A 1 kg robot cube drives on two powered rollers, one under each of two opposite walls. Eight of this one are needed a year.

- Its axis runs 6 mm above a flat, dry indoor floor.
- It turns in two plain bushes of 3 mm bore. The brackets' inner faces are 39 mm apart, each bush's flange stands 0.75 mm inside them, and the brackets are 2.5 mm thick.
- A gear of 17 teeth, module 0.5, with a D bore, 3.03 mm and 2.53 mm across its flat, sits from 5.2 to 8.7 mm outside one bracket's inner face.
- Speed 95 rpm; torque 39 mN·m, 190 at stall; load 5 N.
- The cube must also creep sideways, along the roller's axis, at 10 mm/s or more. Turned clockwise as seen from the gear, this roller must draw the cube toward the gear. Its partner pushes the opposite way, so that both turned alike go straight.

The sideways creep makes the tread a screw. At 95 rpm, 10 mm/s needs at least 6.3 mm of lead; I take 9 mm, which gives 14 mm/s if the crests bite like a screw in a nut. On a hard floor they may only slip, so this is to be tested. Clockwise turning that draws toward the viewer means a left-hand thread.

One groove of 9 mm lead would leave wide smooth bands. Six starts put a crest every 1.5 mm, with grooves 0.6 mm deep. The tread is 12 mm in diameter, as the axis height asks, and 37.3 mm long: 0.1 mm of play at each bush flange.

It is turned from 6061-T6 in one piece with its journals, gear end and tread in one chucking. The journals are 2.95 mm. The longer one reaches through the bracket to the gear and has a flat milled over the gear's 3.5 mm. Even taken as a round bar of 2.47 mm, the size across that flat, it sees 16 × 190 / (π × 2.47³) = 64 MPa of shear at stall. The overhung gear loads the full journal harder. Its teeth push with 190 / (4.25 × cos 20°) = 47.6 N, 6.95 mm outside the bracket's inner face, which bends the journal there with at most 32 × 47.6 × 6.95 / (π × 2.95³) = 131 MPa. With 16 × 190 / (π × 2.95³) = 38 MPa of shear, that makes √(131² + 3 × 38²) = 147 MPa. The alloy yields at about 275 MPa, so it stands this.

The part in CadQuery (millimetres):

```python
"""Left-hand roller. Its thread is the tread, and is meant to move the cube 14 mm/s sideways. z = 0 is the inner face of the bracket on the gear's side, and the gear lies below it; where the thread starts, a groove crosses +x."""

import math
import cadquery as cq

MICRO_SHAFT = 3
MICRO_FLAT = 2.5
LEAD_IN = 0.3
ROLLER_D = 12
ROLLER_PITCH = 1.5
ROLLER_STARTS = 6
ROLLER_GROOVE = (0.3, 0.6)
ROLLER_FROM, ROLLER_TO = -42, -3  # the brackets' inner faces, measured along the axis from the cube's middle
ROLLER_PIN_D = 2.95
ROLLER_BUSH = (3, 4.5, 3, 7.5, 0.75)
ROLLER_GEAR_T = 3.5
ROLLER_GEAR_AT = 5.2
LUG_T = 2.5
LEFT = -1


def polar(r, angle):
    return r * math.cos(math.radians(angle)), r * math.sin(math.radians(angle))


ROLLER_L = ROLLER_TO - ROLLER_FROM
ROLLER_LEAD, ROLLER_END = ROLLER_STARTS * ROLLER_PITCH, ROLLER_BUSH[4] + 0.1
ROLLER_TREAD = ROLLER_L - 2 * ROLLER_END
hand = LEFT

r, start, end = ROLLER_D / 2, -ROLLER_GEAR_AT - ROLLER_GEAR_T, ROLLER_L + LUG_T
root, step, floor = r - ROLLER_GROOVE[1], 360 / ROLLER_STARTS, 180 * ROLLER_GROOVE[0] / ROLLER_LEAD
flank = 360 * ROLLER_GROOVE[1] * math.tan(math.radians(30)) / ROLLER_LEAD
crown = [(root, -floor), (root, 0), (root, floor), ((root + r) / 2, floor + flank / 2), (r, floor + flank), (r, step / 2), (r, step - floor - flank), ((root + r) / 2, step - floor - flank / 2), (root, step - floor)]

tread = cq.Workplane("XY", origin=(0, 0, ROLLER_END)).moveTo(*polar(*crown[0]))
for k in range(ROLLER_STARTS):
    for i in (0, 2, 4, 6):
        middle, stop = [polar(radius, angle + k * step) for radius, angle in crown[i + 1:i + 3]]
        tread = tread.threePointArc(middle, stop)
tread = tread.close().twistExtrude(ROLLER_TREAD, hand * 360 * ROLLER_TREAD / ROLLER_LEAD)

# the journals, with a lead-in at each free end
shaft = (
    cq.Workplane("XY", origin=(0, 0, start))
    .circle(ROLLER_PIN_D / 2)
    .extrude(end - start)
    .faces("<Z or >Z")
    .edges()
    .chamfer(LEAD_IN)
)

# flat for the gear
flat = cq.Workplane("XY", origin=(0, MICRO_FLAT - MICRO_SHAFT / 2, start)).box(
    2 * r, r, ROLLER_GEAR_T, centered=(True, False, False)
)

result = tread.union(shaft.cut(flat))
```
